Each robot has two of these on one driven axle, which makes 400,000 a year. The wheel sits on a knurled steel axle of 3 mm (3.15 mm over the knurl), which ends 4.5 mm outside the wheel's middle plane, and a carrier's wall, past which it turns, stands 4.8 mm inside that plane. It bears a soft tyre 7 mm wide and 30 mm across, with a relaxed bore of 23.8 mm and a groove 0.5 mm deep and 1.8 mm wide round the middle of that bore. It carries 1.5 N in running and about 8 N when a hand tips the robot, and has to take up to 72 mN m from the axle if hair locks it. Floors are damp and gritty.

The tyre must neither creep round nor walk off, and the hub must not turn on the axle.

The rim is 24.4 mm across, so the tyre is stretched by 2.5 % and grips. A rib round the middle, 0.5 mm high and 1.6 mm wide, enters its groove and holds it sideways. A web of 1.5 mm joins the rim to the hub.

The hub is 9.3 mm long, longer than the tyre is wide, for two reasons. It gives the knurl a long grip against the 72 mN m, which is 48 N at the axle's surface. Its inner end also runs 0.15 mm from the carrier's wall, so it helps to locate the axle sideways. The bore is 0.04 mm under the axle's size, and so 0.19 mm under its knurl, and flares at both ends.

It is moulded in ABS, stiff enough to hold a press fit. Both sides are alike, so it can't be fitted the wrong way round, and the mould parts in the rib.

The part in build123d (millimetres):

```python
"""Drive wheel."""

from functools import cache
from build123d import *

WALL = 1.8
CASE_WALL = 1.5  # the web
GRIP = 0.04
LEAD_IN, ROOT_R = 0.3, 0.5  # chamfer of a bore; fillet of an inside corner
SHAFT_D = 3
WHEEL_R, TYRE_T, TYRE_W, WHEEL_X = 15, 2.8, 7, 17
CARRIER_ROOM = (20.8, 21.4)
WHEEL_HUB_L = 2 * (WHEEL_X - WALL - 0.15) - CARRIER_ROOM[0]


def turned(profile, corners=()):
    """A profile of (radius, z) revolved about z; corners lists (index, fillet radius)."""
    with BuildPart() as body:
        with BuildSketch(Plane.XZ) as section:
            Polygon(*profile, align=None)
            for k, radius in corners:
                fillet(section.vertices().sort_by_distance((*profile[k], 0))[0], radius)
        revolve(axis=Axis.Z)
    return body.part


RIM_R, RIM_RIB, RIM_RIB_W = WHEEL_R - TYRE_T, 0.5, 1.6


@cache
def make_drive_wheel():
    half, hub = TYRE_W / 2, WHEEL_HUB_L / 2
    web, seat = CASE_WALL / 2, (SHAFT_D - GRIP) / 2
    side = [(RIM_R + RIM_RIB, RIM_RIB_W / 2 - 0.3), (RIM_R, RIM_RIB_W / 2), (RIM_R - 0.05, half), (RIM_R - 1.3, half), (RIM_R - 1.4, web), (3.1, web), (3, hub),
            (seat + LEAD_IN, hub), (seat, hub - 1.5)]
    with BuildPart() as wheel:
        add(turned(side + [(r, -z) for r, z in reversed(side)], [(k, ROOT_R) for k in (4, 5, -5, -6)]))
    return wheel.part


result = make_drive_wheel()
```
